This piece joins a servo motor, a reducer and a cast base in a robot's shoulder. We need 3,000 a year. Datum: the joint axis, with z = 0 on the base's deck.

- Base: 100 mm bore, eight M5 threads on a 120 circle from 22.5°, a 4 mm dowel at (−60, 0). Its front is at x = 65 and its sides at y = ±65.8; nothing may overhang them. Behind the joint the deck steps up to about z = 8 outside radius 70.
- Motor, 60 mm square, hanging below z = 0: pilot 50 x 3, four M4 clearance holes on a 70 circle at 45°.
- Reducer: face at z = 15, with its own 65 x 1.5 O-ring inside the screws, outside 85 mm, twelve M4 threads at radius 38.5, at 0° and ±22.5° from each quarter.
- The arm turns above z = 10.5 outside radius 55. A bolt head sweeps outside radius 73, down to z = 2.5.
- Torque 171 N m. Reducer grease must not reach the motor joint's outside.

Motor, reducer and base must share one axis, so their three pilots are turned on one piece of 6061-T6. The floor between motor and reducer is 15 mm thick, which sets the reducer's height directly.

The rim is 136 mm across and 8 mm high. That leaves 2.5 mm under the arm and keeps it inside the bolt head's path. Three milled flats bring it flush with the base's front and sides.

The reducer's screws enter from below, beside the motor. Twelve M4 screws at 38.5 mm share 171 N m at 370 N each; eight M5 screws at 60 mm take 356 N each. The M5 heads sink 5.2 mm into the rim, out of the arm's way.

An O-ring groove for 53 x 1.5 lies round the motor's pilot and leaves a 1.15 mm wall to the bore, narrowed to 0.65 mm at the face by the bore's lead-in. The edges are tumbled and the piece is anodised.

CAD program (build123d, mm):

```python
"""J1 flange."""

from math import cos, radians, sin, tan
from build123d import *

def slope(angle):
    return tan(radians(angle))


def polar(radius, angle, centre=(0, 0)):
    return (centre[0] + radius * cos(radians(angle)), centre[1] + radius * sin(radians(angle)))


def bolt_circle(diameter, count, first=0, centre=(0, 0)):
    return [polar(diameter / 2, first + k * 360 / count, centre) for k in range(count)]


PITCH = {3: 0.5, 4: 0.7, 5: 0.8, 6: 1.0, 8: 1.25}
TAP_DRILL = {3: 2.5, 4: 3.3, 5: 4.2, 6: 5.0, 8: 6.8}
CLEARANCE = {3: 3.4, 4: 4.5, 5: 5.5, 6: 6.6, 8: 9.0}
DRILL_POINT = 140
PILOT_PLAY = 0.04
LEAD_IN = 0.5
CORD, GROOVE_WIDTH, GROOVE_DEPTH = 1.5, 2.2, 1.15
DOWEL = 4
DOWEL_PLAY = 0.1
PED_FRONT = 65
DECK_Z, REAR_DECK_Z = 198, 206
J1_OPENING = 100
J1_FLANGE_SCREWS, J1_FLANGE_DOWEL = bolt_circle(120, 8, 22.5), (-60, 0)
J1_GEAR = dict(outer=110, spline=85, wave=61.4, length=34, step=9, ratio=80, screw=4, hub=(-2, 21), set_z=12,
               spline_screws=[polar(38.5, 90 * k + a) for k in range(4) for a in (-22.5, 0, 22.5)], outer_screws=bolt_circle(102, 12),
               spline_seal=65, outer_seal=88, spline_dowel=None, outer_dowel=polar(51, 15))
J1_GEAR_Z = 213
MOTOR_60 = dict(side=60, corner=80, flange=7, pilot=(50, 3), circle=70, screw=4, shaft=(14, 30), neck=(17, 5), flat=1, end_thread=12, rotor=30, encoder=(54, 24), amp=(33, 31, 4))
J1_FLANGE_DIAMETER = 136
J1_FLANGE_BOSS = 90
J1_FLANGE_RIM, J1_FLANGE_FLOOR, J1_FLANGE_COUNTERBORE = REAR_DECK_Z - DECK_Z, J1_GEAR_Z - DECK_Z, (9.5, 5.2)
J1_FLANGE_FLATS = {0: PED_FRONT, 90: 65.8, -90: 65.8}  # heading and distance: flush with the pedestal's front and sides
MOTOR_SEAL, MOTOR_THREAD = 53, 7
DOWN = (Align.CENTER, Align.CENTER, Align.MAX)
CUT = Mode.SUBTRACT


def at(places, z):
    return Locations(*[(x, y, z) for x, y in places])


def turned(*profile):
    """A solid of revolution about z through (radius, height) corners."""
    with BuildPart() as body:
        with BuildSketch(Plane.XZ):
            Polygon(*profile, align=None)
        revolve(axis=Axis.Z)
    return body.part


def ring(bore, diameter, z0, z1):
    return turned((bore / 2, z0), (diameter / 2, z0), (diameter / 2, z1), (bore / 2, z1))


def tap_depth(size, thread):
    return thread + 3 * PITCH[size]


def tapped(size, thread):
    """A blind tapped hole down from z = 0."""
    r, deep = TAP_DRILL[size] / 2, tap_depth(size, thread)
    return turned((0, 0), (size / 2, 0), (size / 2, -thread), (r, -thread), (r, -deep), (0, -deep - r / slope(DRILL_POINT / 2)))


def groove(seal):
    """The face groove for an O-ring of that bore, down from z = 0."""
    return ring(seal + CORD - GROOVE_WIDTH, seal + CORD + GROOVE_WIDTH, -GROOVE_DEPTH, 0)


def from_below(places, z):
    return Locations(*[Location((x, y, z), (180, 0, 0)) for x, y in places])


def j1_flange_profile():
    rim, top, floor = J1_FLANGE_RIM, J1_FLANGE_FLOOR + 2, J1_FLANGE_FLOOR
    bore, pilot, outer, boss, spline = MOTOR_60["pilot"][0] / 2, (J1_OPENING - PILOT_PLAY) / 2, J1_FLANGE_DIAMETER / 2, J1_FLANGE_BOSS / 2, J1_GEAR["spline"] / 2
    c = LEAD_IN
    return [(bore, c), (bore + c, 0), (pilot - 5, 0), (pilot - 5, -4), (pilot - c, -4), (pilot, c - 4), (pilot, 0), (outer - c, 0), (outer, c), (outer, rim - c), (outer - c, rim),
            (boss, rim), (boss, top - c), (boss - c, top), (spline + c, top), (spline, top - c), (spline, floor), (bore, floor)]


def motor_screws(size):
    return bolt_circle(size["circle"], 4, 45)


rim, floor, (head, sunk) = J1_FLANGE_RIM, J1_FLANGE_FLOOR, J1_FLANGE_COUNTERBORE
with BuildPart() as flange:
    add(turned(*j1_flange_profile()))
    for heading, distance in J1_FLANGE_FLATS.items():
        with PolarLocations(distance, 1, heading):
            Box(10, J1_FLANGE_DIAMETER / 2, rim, align=(Align.MIN, Align.CENTER, Align.MIN), mode=CUT)
    with from_below([(0, 0)], 0):
        add(groove(MOTOR_SEAL), mode=CUT)
    with at(J1_FLANGE_SCREWS, rim):
        CounterBoreHole(CLEARANCE[5] / 2, head / 2, sunk, depth=rim)
    with at(J1_GEAR["spline_screws"], floor):
        Cylinder(CLEARANCE[4] / 2, floor, align=DOWN, mode=CUT)
    with at([J1_FLANGE_DOWEL], rim):
        Cylinder((DOWEL + DOWEL_PLAY) / 2, rim, align=DOWN, mode=CUT)
    with from_below(motor_screws(MOTOR_60), 0):
        add(tapped(4, MOTOR_THREAD), mode=CUT)

result = flange.part
```
